At the tail of a sweeper a door gives access to the pumps and the hydraulic unit, and lets the radiator behind it breathe. Positions are from the middle plane and the ground. Two upright posts, 40 mm wide and centred at ±430 mm, frame an opening from 560 to 1,270 mm high. Two surface hinges on the left post have their pins at 409 mm and M6 holes at 388 mm, 25 mm above and below 620 and 1,120 high. A lever latch with an M22 housing sits 365 mm to the right, 900 high. The radiator, 480 mm wide, lies behind it, 804 to 1,134 mm high. The hopper's pivots stand out through the tail above 1,215 mm, from about 300 mm outward. The door opens 90° and is washed daily. 200 a year.

Nothing but its own weight and a hand loads this door, so it is a flat sheet of 3 mm aluminium 5052, about 4 kg. It resists salt and washing, and laser cutting makes every opening in one pass without a bend.

It measures 828 × 700 mm and keeps 5 mm clear at top and bottom. On the latch side it laps 12 mm over the post, which stops it when it shuts. On the hinge side it ends 3 mm short of the hinge pins.

Both upper corners are cut away above 1,210 mm and beyond 272 mm from the middle, because the hopper's pivots would otherwise stand in its way.

Two columns of six slots, each 230 × 11 mm, open about 300 cm² in front of the radiator. Four 6.6 mm holes take the hinges and a 22.5 mm hole the latch.

The part in CadQuery (millimetres):

```python
"""Service door."""

import cadquery as cq

WIDTH = 1280
HEIGHT = 2155
CLEAR = {3: 3.4, 4: 4.5, 5: 5.5, 6: 6.6, 8: 9, 10: 11, 12: 13.5, 16: 17.5, 20: 22}  # ISO 273 medium
STEM_HOLE = 22.5


def pm(size):
    return (size, -size)


FRAME_T = 10
REAR_END = 2470
TIP_Z = 1290
POST_X, POST_TOP, BUMPER = 430, 1270, (330, 560)
SERVICE_HINGES, SERVICE_LATCH_Z = (620, 1120), 900
HINGE_HOLES = 21
SERVICE_Y = REAR_END + FRAME_T

# Sketch plane with x and z as its axes; it extrudes toward -y.
FRONT = cq.Plane.named("XZ", origin=(0, SERVICE_Y + 3, 0))


def slab(u0, u1, v0, v1, radius):
    """A rounded plate, as thick as the door."""
    return (
        cq.Workplane(FRONT)
        .moveTo((u0 + u1) / 2, (v0 + v1) / 2)
        .rect(u1 - u0, v1 - v0)
        .extrude(3)
        .edges("|Y")
        .fillet(radius)
    )


door = slab(-POST_X + 8, POST_X - HINGE_HOLES - 3, BUMPER[1] + 5, POST_TOP - 5, 15)

# the hopper's pivots stand out here
notch = slab(272, WIDTH, TIP_Z - 80, HEIGHT, 15)
door = door.cut(notch).cut(notch.mirror("YZ"))

# the radiator breathes here
vents = (
    cq.Workplane(FRONT)
    .pushPoints([(x, z + 11 / 2) for z in range(970, 1160, 32) for x in pm(130)])
    .rect(230, 11)
    .extrude(3)
    .edges("|Y")
    .fillet(5)
)
door = door.cut(vents)

hinge_holes = (
    cq.Workplane(FRONT)
    .pushPoints([(POST_X - 2 * HINGE_HOLES, z + dz) for z in SERVICE_HINGES for dz in pm(25)])
    .circle(CLEAR[6] / 2)
    .extrude(3)
)
latch_hole = cq.Workplane(FRONT).moveTo(-365, SERVICE_LATCH_Z).circle(STEM_HOLE / 2).extrude(3)
door = door.cut(hinge_holes).cut(latch_hole)

result = door
```
